On each end of a tracked robot's drive axle a disc turns with the axle and keeps the rubber belt from walking off its wheel; 480 are needed a year. From the track's mid-plane, the axle ends at 41 mm with a face of 40 mm diameter and an 18 mm bore, the bearing round it ends at 38.5 mm, the belt's edge runs at 37.5 mm, and the hull's side stands at 54 mm. The belt lies between radii of 52.7 and 57.7 mm with cleats out to 70.7 mm, and pushes sideways with up to 300 N when the robot slides against a kerb, in mud and grit.

The belt's edge will rub on this disc in dirt, so I want a tough plastic that is kind to rubber: PA6, turned from bar, with its holes drilled in a jig.

The diameter is 126 mm. The rim then covers the whole thickness of the belt and 5 mm of the cleats' roots, yet stays 7.7 mm inside the cleat tips and off the ground. The inner face stands at 39 mm, 1.5 mm from the belt's edge and 0.5 mm from the bearing.

A recess 2 mm deep and 40.2 mm wide fits over the axle's end and centres the disc. Two M5 screws on a 14 mm radius hold it. A push of 300 N at 55 mm radius tilts it about the far edge of the axle's face, 20 mm beyond the centre. That puts about 300 × 75 / 34 = 660 N on the nearer screw, which is little for an M5. At 9 mm thick, the disc and its screw heads stay clear of the hull. The outer rim is bevelled 3 mm.

The model, in CadQuery:

```python
"""Drive disc. Its inner face lies on z = 0, 39 mm from the track's mid-plane, and z points outward, away from the belt."""

import cadquery as cq

CLEAR = {3: 3.4, 4: 4.5, 5: 5.5, 6: 6.6, 8: 9}  # ISO 273
EDGE = 0.5  # lead-in chamfers
DISC_T = 9
DISC_SCREW_R = 14
DRIVE_DISC_D = 126
RECESS_D, RECESS_DEPTH = 40.2, 2
RIM_CHAMFER = 3

disc = (
    cq.Workplane("XY")
    .circle(DRIVE_DISC_D / 2)
    .extrude(DISC_T)
    .cut(cq.Workplane("XY").circle(RECESS_D / 2).extrude(RECESS_DEPTH))
    .faces("<Z")
    .edges()
    .chamfer(EDGE)
    .faces(">Z")
    .edges()
    .chamfer(RIM_CHAMFER)
)

disc = (
    disc.faces(">Z")
    .workplane(origin=(0, 0, DISC_T))
    .polarArray(DISC_SCREW_R, 0, 360, 2)
    .hole(CLEAR[5])
)

result = disc
```
